A crop robot's electrical cabinet needs a door that also carries the operator's controls. Positions are from the door's middle, seen from inside.

- Opening: 1,200 wide, from 122.5 below to 109.5 above.
- Door's outer face: 28 mm in front of the cabinet's panel. A foam seal on the panel, 10 thick and 14 wide, runs round 1,280 × 307, with its lower edge level with the door's, and should be squeezed to 7.5.
- Hinge under the lower edge: M5 screws from below at x ±180 and ±520, 11 mm behind the outer face.
- Two latches for 22 mm holes at x ±450, 92.5 up.
- Two stays hold it level when open; they are fixed inside at x ±613, 67.5 up.
- Display at x 62, y −0.5: body 200 × 110, M4 screws on 220 × 124.
- Main switch at x 330, y −1.5: body 40 round, M4 screws on a 48 square.
- Hosed down.
- 40 a year.

The seal decides the shape. With the outer face 28 mm off the panel and the foam squeezed to 7.5, the door needs a rim 20.5 deep all round. Four bent flanges give that, and they stiffen a sheet 1.28 m long enough to make it from 1.5 mm 5052. It is laser-cut and bent; the corners are welded so that water cannot pass them, and then it is powder coated.

At 1,276 × 305 the rim lands on the seal on all four sides. Along the bottom it bears on the foam's outermost 1.5 mm, so the foam must not be stuck on any higher. The lower flange holds the hinge: four 6.4 mm holes take pressed-in M5 nuts, because 1.5 mm is too thin to tap. For the same reason each stay is screwed to an M5 bush, 8 round and 8 long, which is stud-welded to the inside of the face at x ±613, 67.5 up, before the door is coated. The two bushes are pieces of their own and are not drawn here.

Latches, display and switch all go through the flat face. Their openings are 0.5 to 1 mm larger than the bodies: 22.5 for the latches, 201 × 111 for the display and 41 for the switch.

The part in build123d (millimetres):

```python
"""Control door. Seen from inside: z = 0 is its outer face, and z points inboard."""

import math
from build123d import *

SKIN_T = 1.5
DOOR_L, DOOR_BOTTOM, DOOR_TOP, DOOR_X, DOOR_DEPTH = 1276, 740, 1045, 655, 20.5
DOOR_Z = (DOOR_BOTTOM + DOOR_TOP) / 2
HINGE_DOOR_X = 644
LATCH_Y = 450
LATCH_Z = 985
DISPLAY_AT = (-62, 892)
DISPLAY_BODY, DISPLAY_SCREWS = (200, 110), (220, 124)
ISOLATOR_AT = (-330, 891)
ISOLATOR_BODY, ISOLATOR_SCREWS = 40, 48
Y = Vector(0, 1, 0)
Z = Vector(0, 0, 1)
CLEAR = {3: 3.4, 4: 4.5, 5: 5.5, 6: 6.6, 8: 9, 10: 11}  # ISO 273 medium
CLINCH_HOLE = {4: 5.4, 5: 6.4, 6: 8.7}


def sin(angle):
    return math.sin(math.radians(angle))


def tan(angle):
    return math.tan(math.radians(angle))


def frame(origin, z=Z, x=None):
    return Plane(origin=origin, z_dir=z, x_dir=x).location


def corners(length, width):
    return [(x * length / 2, y * width / 2) for x in (-1, 1) for y in (-1, 1)]


def tangents(before, corner, after, radius):
    """Where an arc of that radius leaves and meets the two legs of a corner, and its middle."""
    a, b = (before - corner).normalized(), (after - corner).normalized()
    half = a.get_angle(b) / 2
    return corner + a * (radius / tan(half)), corner + (a + b).normalized() * (radius / sin(half) - radius), corner + b * (radius / tan(half))


def outline(points, plane=Plane.XY):
    """A closed sketch through corners (u, v) or (u, v, radius)."""
    at = [Vector(p[0], p[1]) for p in points]
    arcs = [tangents(at[k - 1], at[k], at[(k + 1) % len(at)], p[2]) if p[2:] and p[2] else (at[k],) for k, p in enumerate(points)]
    with BuildSketch(plane) as sketch:
        with BuildLine():
            for last, arc in zip(arcs[-1:] + arcs, arcs):
                if (arc[0] - last[-1]).length > 1e-6:
                    Line(last[-1], arc[0])
                if len(arc) == 3:
                    ThreePointArc(*arc)
        make_face()
    return sketch.sketch


def rectangle(u0, v0, u1, v1, radius=0, plane=Plane.XY):
    return outline([(u0, v0, radius), (u1, v0, radius), (u1, v1, radius), (u0, v1, radius)], plane)


def beside(points, gap, closed=False):
    """The same line, moved to its left."""
    at, moved = [Vector(p[0], p[1]) for p in points], []
    for k, here in enumerate(at):
        legs = [(b - a).normalized() for a, b, there in ((at[k - 1], here, closed or k), (here, at[(k + 1) % len(at)], closed or k < len(at) - 1)) if there]
        left = Z.cross(legs[0] + legs[-1]).normalized()
        moved.append(tuple(here + left * (gap / left.dot(Z.cross(legs[0]))))[:2])
    return moved


def folded(points, t, plane=Plane.XY):
    """The section of bent sheet that lies to the left of the line; inside radii are one thickness, or the corner's third number."""
    near, far = [points[0][:2]], beside(points, t)
    for k in range(1, len(points) - 1):
        (ax, ay), (bx, by), (cx, cy) = (p[:2] for p in points[k - 1:k + 2])
        left = (bx - ax) * (cy - by) > (by - ay) * (cx - bx)
        radius = points[k][2] if points[k][2:] else t
        near.append((bx, by, radius + t * left))
        far[k] = (*far[k], radius + t * (not left))
    return outline(near + [points[-1][:2]] + far[::-1], plane)


def pins(starts, along, d, length, mode=Mode.ADD):
    with Locations(*[frame(start, along) for start in starts]):
        Cylinder(d / 2, length, align=(Align.CENTER, Align.CENTER, Align.MIN), mode=mode)


def holes(starts, along, d, depth):
    pins(starts, along, d, depth, Mode.SUBTRACT)


def both(half):
    """A line that is symmetric about u = 0, from its right half."""
    return [(-u, *rest) for u, *rest in reversed(half) if u] + list(half)


def tray(length, width, height, t):
    """A base on z = 0 with four flanges bent up; its corners are drawn open, as they are before they are welded shut"""
    extrude(folded(both([(length / 2, 0), (length / 2, height)]), t, Plane.XZ), width / 2 - 2 * t, both=True)
    extrude(folded(both([(width / 2, 0), (width / 2, height)]), t, Plane.YZ), length / 2 - 2 * t, both=True)


DOOR_HINGE_SCREWS = (-520, -180, 180, 520)
DISPLAY_HOLES = [(DISPLAY_AT[0] + u, DISPLAY_AT[1] + v) for u, v in corners(*DISPLAY_SCREWS)]
ISOLATOR_HOLES = [(ISOLATOR_AT[0] + u, ISOLATOR_AT[1] + v) for u, v in corners(ISOLATOR_SCREWS, ISOLATOR_SCREWS)]
controls = True

inside = lambda points: [(-y, z - DOOR_Z, 0) for y, z in points]
height = DOOR_TOP - DOOR_BOTTOM
with BuildPart() as door:
    tray(DOOR_L, height, DOOR_DEPTH, SKIN_T)
    holes(inside([(-LATCH_Y, LATCH_Z), (LATCH_Y, LATCH_Z)]), Z, 22.5, SKIN_T)
    holes([(y, -height / 2, DOOR_X - HINGE_DOOR_X) for y in DOOR_HINGE_SCREWS], Y, CLINCH_HOLE[5], SKIN_T)
    if controls:
        (x, y, _), (w, h) = inside([DISPLAY_AT])[0], (size / 2 + 0.5 for size in DISPLAY_BODY)
        extrude(rectangle(x - w, y - h, x + w, y + h, 2), SKIN_T, mode=Mode.SUBTRACT)
        holes(inside([ISOLATOR_AT]), Z, ISOLATOR_BODY + 1, SKIN_T)
        holes(inside(DISPLAY_HOLES + ISOLATOR_HOLES), Z, CLEAR[4], SKIN_T)

result = door.part
```
